Inside an outdoor terminal box, three conduits of 14 mm diameter enter through the back plate, turn downward and run to a row of terminals. Something fixed to the back plate has to hold them on the way, so that a tug on a cable doesn't reach the terminals. Where they cross it, their axes lie 59 mm in front of the plate, at 38 and 4 mm to the right of the box's middle and 32 mm to the left. They are tied down with common cable ties and must not be chafed. The box is 413 mm wide inside and can get damp. Build rate: 150 boxes a year.

Each conduit needs a firm rest 52 mm off the plate and a way for a tie to pass beneath it. A strip of 2.66 mm stainless 304, 16 mm wide, bent to a U and welded to the back plate by both feet, gives all three a common rest. Stainless suits the damp, and it welds to a stainless back without paint.

The legs are 170 mm apart between their middle lines, and the top face is at 52 mm. With a 7 mm radius the conduits' axes then lie at 59. Beside each conduit is a pair of slots, 7 mm to either side of its axis. Each slot is 7 x 3 mm, so a tie goes down one, under the strip and up the other. It grips the conduit at its full width and can't slide along the bridge. The slots are cut in the flat, and tumbling breaks all edges that could chafe conduit or tie.

The model, in CadQuery:

```python
"""Tie bridge. The three cables are tied to it between their glands and the terminals"""

import cadquery as cq

BOX_BACK = 2.66
BACK_BEND = 3
CONDUIT_D = 14
BRIDGE_L = 170
BRIDGE_W = 16
BRIDGE_H = 52
TIE_X = (38, 4, -32)
TIE_SLOT = (3, 7)


def row(count, pitch):
    return [(k - (count - 1) / 2) * pitch for k in range(count)]


inside = (
    cq.Workplane("XY")
    .box(BRIDGE_L - BOX_BACK, BRIDGE_W, BRIDGE_H - BOX_BACK, centered=(True, True, False))
    .edges("|Y and >Z")
    .fillet(BACK_BEND)
)
slots = (
    cq.Workplane("XY")
    .pushPoints([(tie + side, 0) for tie in TIE_X for side in row(2, CONDUIT_D)])
    .slot2D(TIE_SLOT[1], TIE_SLOT[0], 90)
    .extrude(BRIDGE_H)
)

result = (
    cq.Workplane("XY")
    .box(BRIDGE_L + BOX_BACK, BRIDGE_W, BRIDGE_H, centered=(True, True, False))
    .edges("|Y and >Z")
    .fillet(BACK_BEND + BOX_BACK)
    .cut(inside)
    .cut(slots)
)
```
